A breaker's trip latch needs a fixed stop that ends its swing both ways, and the same stop must knock a holding hook off its roller. The latch has a 17 mm round window centred 36 from its pivot and must be free to swing 8 degrees. The hook's arm presses on the stop with about 260 N, plus the shock of tripping. Two steel plates, 5 thick, carry the stop and will be bored to suit; their outer faces are 122 apart. Solenoid yokes are bolted flat over both outer faces at this place, one before and one after the stop is in. The hook works 44 from one outer face. Expect 10,000 trips in a dry, greased housing. We build 1,500 breakers a year.

The swing sets the diameter. Eight degrees at 36 mm is 5 mm of travel, so a 17 mm window needs a 12 mm bar. The bar is ground to 11.95 mm, which lets it slide into its two plates by hand.

With 260 N at the hook, about 41 mm from the middle of the nearer plate and 76 mm from the other, the bending stress is only some 42 MPa. Wear and denting matter more, because the latch and the hook strike the same lines each time. So it is drawn 42CrMo4, cut and chamfered 0.5 mm at both ends, hardened, then ground centreless.

It has no head, groove or thread. At 121 mm long it ends 0.5 mm inside each plate's outer face, and the solenoid yokes keep it in. A plain bar can also turn, which spreads the wear.

The part in build123d (millimetres):

```python
"""Stop bar. Stops the trip latch and kicks the holding hook off. It lies in the linkage bay's two plates, between the solenoids' yokes."""

from math import acos, sin, tan
from build123d import *

RUNNING = 0.05
PLATE_T = 5
PLATE_C = -55
PLATE_D = 62
LINK_PLAY = 0.5
BAY = PLATE_D - PLATE_C - PLATE_T
STOP_BAR_D = 12


def outline(points):
    """A face through corners (u, v) or rounded corners (u, v, radius)."""
    corners, stops = [Vector(p[0], p[1]) for p in points], []
    for k, corner in enumerate(corners):
        radius = points[k][2] if len(points[k]) > 2 else 0
        back, on = (corners[k - 1] - corner).normalized(), (corners[(k + 1) % len(corners)] - corner).normalized()
        if radius:
            half = acos(back.dot(on)) / 2
            stops.append([corner + back * (radius / tan(half)), corner + (back + on).normalized() * (radius / sin(half) - radius), corner + on * (radius / tan(half))])
        else:
            stops.append([corner])
    edges = []
    for stop, following in zip(stops, stops[1:] + stops[:1]):
        if len(stop) == 3:
            edges.append(Edge.make_three_point_arc(*stop))
        if (following[0] - stop[-1]).length > 1e-6:
            edges.append(Edge.make_line(stop[-1], following[0]))
    face = Face(Wire(edges))
    return face if face.normal_at().Z > 0 else -face


def spin(profile, place=Location(), mode=Mode.ADD):
    """Revolves a half section (r, z) about the z axis of a place."""
    section = profile if isinstance(profile, Face) else outline(profile)
    revolve(place * (Plane.XZ * section), Axis.Z.located(place), mode=mode)


def shaft(d, z0, z1, edge=0.5):
    spin([(0, z0), (d / 2 - edge, z0), (d / 2, z0 + edge), (d / 2, z1 - edge), (d / 2 - edge, z1), (0, z1)])


with BuildPart() as part:
    shaft(STOP_BAR_D - RUNNING, LINK_PLAY, BAY + 2 * PLATE_T - LINK_PLAY)

result = part.part
```
